- Job: close the gap between two pole horns in a DC motor's stator, so that the field coils behind them cannot sag onto the spinning armature.
- Datum: shaft axis and the middle of the 40 mm long core.
- Armature: 38 mm across.
- Horns: tips 20.5 mm apart; their backs follow radius 21 out to 38° each side of the gap's centre, where the coil's slot liner begins.
- Coil sides lie outside the retainer and turn over the core's ends 22 mm from the middle.
- A steel tie screw, 4 mm thick, runs along the gap's centre at radius 25.
- Goes in from the armature's bore after winding; varnish then bonds it to the coils.
- Electrical insulation of class F, beside coils in an 85 °C barrel.
- Two a motor, 12,000 a year.

Only a coil's own sag loads this piece, but it must insulate and must pass through an opening narrower than itself. A thin springy sheet does both: PET laminate, 0.5 mm thick, cut flat on a steel-rule die and curved hot.

It is curved to an inner radius of 21 mm, so it lies against the horns' backs and stays 2 mm from the armature. It spans 75°. The horn tips stand at 29° from the gap's centre, so each long edge has 8° behind a horn, about 3 mm. That holds it without a fastener, and it stops just short of the slot liners at 38°.

Across the chord it is 26 mm wide, against a 20.5 mm opening, so it is bowed to go in and springs back. Its outside at radius 21.5 leaves 1.5 mm to the tie screw. At 44 mm long it covers the core's sharp ends by 2 mm each.

CAD program (CadQuery, mm):

```python
"""Coil retainer. A curved strip that lies behind two horns' tips and keeps both coils off the armature."""

import math

import cadquery as cq

HORN_R = 21
FIELD_LINER_L = 44
COIL_RETAINER_T, COIL_RETAINER_SPAN = 0.5, 75


def sector(inner, outer, span):
    """A part of a ring, centred on +X."""
    c, s = math.cos(math.radians(span / 2)), math.sin(math.radians(span / 2))
    return (
        cq.Workplane("XY")
        .moveTo(inner * c, -inner * s)
        .lineTo(outer * c, -outer * s)
        .threePointArc((outer, 0), (outer * c, outer * s))
        .lineTo(inner * c, inner * s)
        .threePointArc((inner, 0), (inner * c, -inner * s))
        .close()
    )


retainer = sector(HORN_R, HORN_R + COIL_RETAINER_T, COIL_RETAINER_SPAN).extrude(FIELD_LINER_L / 2, both=True)

result = retainer
```
